Design the rim of a mower's drive wheel. Datum is the shaft's end on the wheel axis, z outward.

- Hub: steel hexagon, 22 mm across flats, from z = -18 to 0.
- A steel sleeve, 9 mm across and 3 mm long, stands on the shaft's end; the wheel bolt's washer clamps it.
- Tyre: soft rubber, 49 mm wide, centred on z = 0, free bore 194 mm, outside 208 mm without its studs. Seven evenly spaced grooves, 3.7 mm wide inboard and 3 mm at their end, run in its bore from the inboard face to z = 18.5.
- Outer cover: its flange closes the tyre's space at z = 24.5. Four bosses for 3.5 mm screws end at z = 12, on a 62 mm radius.
- Inboard, a bearing housing 34 mm across ends at z = -26.

It carries 75 N steadily, five times that in knocks, and 13 N m, in wet grass. 40,000 a year.

The rim has to hold a stretched tyre, pass 13 N m and never let the bolt's preload rest on plastic. I mould it in PA6-GF30, parted at the flange.

The barrel is 198 mm across, so the tyre goes on with 2 per cent stretch, and its outboard end tapers as a lead-in. A 2.5 mm flange holds the tyre inboard. Seven ribs fill the tyre's grooves and carry the torque, about 19 N each at the peak.

The web is 3 mm thick, the same as the sleeve's length, so the washer clamps steel. The sleeve is pressed into the web. The hexagon's socket has a wall of 3.1 to 3.6 mm and tapers, so the hub enters freely and grips at the end.

Twelve ribs, 15 mm deep, tie socket to barrel on the inboard side. Four posts meet the cover's bosses at z = 12. Their screws go in from inboard, down 7.4 mm wells, and don't show.

CAD program (CadQuery, mm):

```python
"""Rim."""

from math import cos, radians, tan
import cadquery as cq

WALL = 3  # the web, and the sleeve in it
CORNER_R, ROOT_R = WALL / 2, WALL / 4  # inside corners with the roots of ribs and posts, and the corner between barrel and flange
TREAD_R, BARREL_R, TYRE_W = 104, 99, 49
COVER_SCREWS = (62, 4)
WHEEL_SLEEVE = (9, 6.6, WALL)
RIM_FLANGE = 2.5
HUB_AF = 22
HUB_L = 18
SPOKE_H = 15
CLEAR = {2.2: 2.5, 2.9: 3.3, 3.5: 4, 4.2: 4.8}


def slope(angle):
    return tan(radians(angle))


def circle_of(shape, radius, count, first=0):
    """Copies of a shape around Z."""
    solid = shape.val()
    return cq.Workplane("XY").polarArray(radius, first, 360, count).eachpoint(lambda loc: solid.moved(loc), True)


def peg(d, root, tip, draft=1):
    """A drafted round post, or hole, that is d across at its tip."""
    return (
        cq.Workplane("XZ")
        .polyline([(0, root), (d / 2 + abs(tip - root) * slope(draft), root), (d / 2, tip), (0, tip)])
        .close()
        .revolve(360, (0, 0, 0), (0, 1, 0))
    )


def hub_outline(corner_r, z):
    """The hexagon of the hub, with round corners about the same centres at every height."""
    return cq.Workplane("XY", origin=(0, 0, z)).polygon(6, (HUB_AF + 7 - 2 * 2) / cos(radians(30))).offset2D(corner_r, "arc").val()


def at_root(edge):
    """The edges at which ribs, posts, hub and barrel meet the web and each other."""
    z = edge.Center().z
    on_web = min(abs(z), abs(z - WALL)) < 0.01
    return on_web or (-SPOKE_H - 0.01 < z < 0 and edge.Length() < SPOKE_H + 1)


half, lip = TYRE_W / 2, TYRE_W / 2 + RIM_FLANGE
rim = (
    cq.Workplane("XZ")
    .polyline([
        (0, 0), (BARREL_R - 3.6, 0), (BARREL_R - 3, -lip), (TREAD_R - 0.08, -lip), (TREAD_R, -half), (BARREL_R, -half),
        (BARREL_R - 0.5, half - 2), (BARREL_R - 1.5, half), (BARREL_R - 3.3, half), (BARREL_R - 3.6, WALL), (0, WALL),
    ])
    .close()
    .revolve(360, (0, 0, 0), (0, 1, 0))
)

# hub socket, spokes and posts
hub = cq.Solid.makeLoft([hub_outline(2, 0), hub_outline(2 - HUB_L * slope(1), -HUB_L)], True)
spoke_x0, spoke_x1 = HUB_AF / 2 + 2, BARREL_R - 2
spoke_l, spoke_w, spoke_inset = spoke_x1 - spoke_x0, 2 * 1.3, SPOKE_H * slope(0.8)
spoke = (
    cq.Workplane("XY")
    .rect(spoke_l, spoke_w)
    .workplane(offset=-SPOKE_H)
    .rect(spoke_l - 2 * spoke_inset, spoke_w - 2 * spoke_inset)
    .loft(ruled=True)
)
rim = (
    rim.union(cq.Workplane(obj=hub))
    .union(circle_of(spoke, (spoke_x0 + spoke_x1) / 2, 12, 15))
    .union(circle_of(peg(12, WALL - 1, 12), *COVER_SCREWS))
)
rim = rim.edges().filter(at_root).fillet(CORNER_R)
rim = (
    rim.edges("%CIRCLE")
    .filter(lambda e: abs(e.Center().z + half) < 0.01 and abs(e.radius() - BARREL_R) < 0.01)
    .fillet(ROOT_R)
)

# ribs on the rim that carry the torque into the tyre
rim = rim.union(circle_of(peg(3, -half, half - 6, 0.55), BARREL_R - 0.4, 7))

socket_af = HUB_AF + 2 * 0.08
socket = (
    cq.Workplane("XY", origin=(0, 0, -HUB_L))
    .polygon(6, socket_af / cos(radians(30)))
    .workplane(offset=HUB_L)
    .polygon(6, (socket_af - 2 * HUB_L * slope(0.55)) / cos(radians(30)))
    .loft(ruled=True)
)
sleeve = cq.Workplane("XY", origin=(0, 0, -1)).circle((WHEEL_SLEEVE[0] - 0.06) / 2).extrude(WALL + 2)
screws = cq.Workplane("XY", origin=(0, 0, 8)).circle(CLEAR[3.5] / 2).extrude(5)
rim = (
    rim.cut(socket)
    .cut(sleeve)
    .cut(circle_of(peg(7.4, -1, 9), *COVER_SCREWS))
    .cut(circle_of(screws, *COVER_SCREWS))
)

result = rim
```
